The moving table of a ball screw slide joins two guide blocks, a ball nut and the customer's load. Heights are from the block tops, x and y from the middle between the blocks.

- Blocks at y ±30, 27 mm wide and up to 34.7 mm long, with M3 threads 3.5 mm deep on 15 × 20 mm (x × y). Rail tops lie at −5.
- Screw axis at 14.5. The nut's body is 28 mm across and 37 mm long, behind a flange 8 mm thick, 48 wide and 28 high. The flange has 4.5 mm holes at ±14.7 across and ±10.3 up. The nut enters from the tail and must settle 0.25 mm each way before it is fixed.
- Fixed stops at both ends, up to 29 high, halt the table. Length at most 55 mm, width 105 mm.
- The load sits above these stops on four M5, 36 × 60 mm.
- The sides take switch flags.
- 300 N down, 518 N along x at the load face.
- 1,200 a year.

The load face must clear stops up to 29 high, so I put it at 30. That leaves 1.2 mm over the nut's bore, and the four M5 threads stay well to its sides.

The body is 50 × 92 × 33 mm, milled from 6061-T6 bar. Its underside hangs 3 mm below the block tops, forming a channel for each block. One channel's inner wall is the reference edge; the other walls have 0.3 mm of play, so the second block follows its own rail. A small stop in each channel sets the block under its screws.

A notch 12.5 mm deep in the tail end takes the flange and its M4 heads, so neither meets the end plate. The nut's bore is 28.6 mm, which lets the screw centre the nut before the flange is tightened.

Long M3 screws reach the blocks from above, their heads sunk 3 mm. Each side has an M5 between two M4 for flags.

The part in CadQuery (millimetres):

```python
"""Carriage. z = 0 is its underside, 3 mm below the block tops, and the tail end is at -x.

AXIS_Z, BASE_H and CARRIAGE_Z are heights above the underside of the slide's base.
"""

import math
import cadquery as cq

AXIS_Z = 47.5
BASE_H = 20
CELL = 20  # pitch of the base's slots
LEAD_IN = 0.4  # chamfer of the nut's bore and of the channels' mouths
M4, M5 = 4, 5
PITCH = {M4: 0.7, M5: 0.8}
M3_CLEAR = 3.4
BUTTON_SEAT = 6.5
CARRIAGE_SCREW_L = 30
CELL_YS = [CELL * (k - 1.5) for k in range(4)]
NUT_D = 28
FLANGE_D = 48
FLANGE_PCD = 36
FLANGE_ANGLE = 35
CARRIAGE_L, CARRIAGE_H, CARRIAGE_R, CARRIAGE_Z = 50, 33, 3, 30
CARRIAGE_W = 92
CARRIAGE_AXIS = AXIS_Z - CARRIAGE_Z
NOTCH_W, NOTCH_DEPTH = FLANGE_D + 2, 12.5  # takes the nut's flange and its screw heads
NUT_FLOAT, FLANGE_THREAD = 0.3, 9.5  # the nut is free across its axis until its flange is tightened, so the screw centres it
NUT_SEAT_D = NUT_D + 2 * NUT_FLOAT
SIDE_Z, SIDE_PITCH, SIDE_MOUTH = CARRIAGE_H / 2, 26, 6
SIDE_THREAD, SIDE_MOUTH_DEPTH = 8, 2
LOAD_PITCH, LOAD_THREAD = (36, 60), 10
CHANNEL_PLAY, BLOCK_SCREW_BITE = 0.3, 3
BLOCK_STOP_X, BLOCK_STOP_W = 17.4, 2.5  # places each block under its screws, and leaves room for the longest one sold
RAIL_YS = (CELL_YS[0], CELL_YS[-1])
BLOCK_W = 27
GUIDE_H = 13
BLOCK_PITCH = (15, 20)
CHANNEL_DEPTH = BASE_H + GUIDE_H - CARRIAGE_Z
CARRIAGE_SEAT_Z = CHANNEL_DEPTH + CARRIAGE_SCREW_L - BLOCK_SCREW_BITE


def grid(pitch, centre=(0, 0)):
    """The four corners of a hole pattern."""
    return [(centre[0] + a * pitch[0] / 2, centre[1] + b * pitch[1] / 2) for a, b in ((-1, -1), (1, -1), (1, 1), (-1, 1))]


def mirrored(half):
    """A closed outline from its right half."""
    return [*half, *((-u, v) for u, v in reversed(half))]


def tapped(body, plane, points, d, depth):
    """A blind thread, drilled three pitches deeper."""
    places = cq.Workplane(plane)
    body = body.copyWorkplane(places).pushPoints(points).hole(d, depth)
    return body.copyWorkplane(places).pushPoints(points).hole(d - PITCH[d], depth + 3 * PITCH[d])


BLOCK_HOLES = [p for y in RAIL_YS for p in grid(BLOCK_PITCH, (0, y))]
FLANGE_HOLES = grid([FLANGE_PCD * f(math.radians(FLANGE_ANGLE)) for f in (math.cos, math.sin)])  # across and up, from the screw's axis
CHANNELS = [
    (RAIL_YS[0] - BLOCK_W / 2 - CHANNEL_PLAY, RAIL_YS[0] + BLOCK_W / 2),
    (RAIL_YS[1] - BLOCK_W / 2 - CHANNEL_PLAY, RAIL_YS[1] + BLOCK_W / 2 + CHANNEL_PLAY),
]

carriage = (
    cq.Workplane("XY")
    .box(CARRIAGE_L, CARRIAGE_W, CARRIAGE_H, centered=(True, True, False))
    .edges("|Z")
    .fillet(CARRIAGE_R)
)

# Channels for the guide blocks
for y0, y1 in CHANNELS:
    half = (y1 - y0) / 2
    channel = (
        cq.Workplane("YZ")
        .center((y0 + y1) / 2, 0)
        .polyline(mirrored([(half + LEAD_IN, 0), (half, LEAD_IN), (half, CHANNEL_DEPTH)]))
        .close()
        .extrude(CARRIAGE_L / 2, both=True)
    )
    carriage = carriage.cut(channel)
stops = (
    cq.Workplane("XY")
    .pushPoints([(BLOCK_STOP_X, y) for y in RAIL_YS])
    .box(CARRIAGE_L / 2 - BLOCK_STOP_X, BLOCK_STOP_W, CHANNEL_DEPTH, centered=(False, True, False))
)
carriage = carriage.union(stops)

# The ball nut goes in from the tail end, and its flange is screwed to the floor of a notch
notch_floor = cq.Plane((NOTCH_DEPTH - CARRIAGE_L / 2, 0, CARRIAGE_AXIS), (0, 1, 0), (-1, 0, 0))
notch = cq.Workplane(notch_floor).box(NOTCH_W, 2 * CARRIAGE_H, NOTCH_DEPTH, centered=(True, True, False))
carriage = (
    carriage.cut(notch)
    .copyWorkplane(cq.Workplane(notch_floor))
    .hole(NUT_SEAT_D)
    .edges(cq.selectors.NearestToPointSelector(notch_floor.origin.toTuple()))
    .chamfer(LEAD_IN)
)
carriage = tapped(carriage, notch_floor, FLANGE_HOLES, M4, FLANGE_THREAD)

# Block screws and the load's four M5
top = cq.Plane((0, 0, CARRIAGE_H), (1, 0, 0), (0, 0, 1))
carriage = (
    carriage.copyWorkplane(cq.Workplane(top))
    .pushPoints(BLOCK_HOLES)
    .cboreHole(M3_CLEAR, BUTTON_SEAT, CARRIAGE_H - CARRIAGE_SEAT_Z)
)
carriage = tapped(carriage, top, grid(LOAD_PITCH), M5, LOAD_THREAD)

# Each side: an M5, drilled through to the nut's room, between two M4, for a bracket or a switch flag
for side in (-1, 1):
    face = cq.Plane((0, side * CARRIAGE_W / 2, SIDE_Z), (1, 0, 0), (0, side, 0))
    carriage = (
        carriage.copyWorkplane(cq.Workplane(face))
        .cboreHole(M5, SIDE_MOUTH, SIDE_MOUTH_DEPTH, SIDE_MOUTH_DEPTH + LOAD_THREAD)
        .copyWorkplane(cq.Workplane(face))
        .hole(M5 - PITCH[M5], CARRIAGE_W / 2)
    )
    carriage = tapped(carriage, face, [(-SIDE_PITCH / 2, 0), (SIDE_PITCH / 2, 0)], M4, SIDE_THREAD)

result = carriage
```
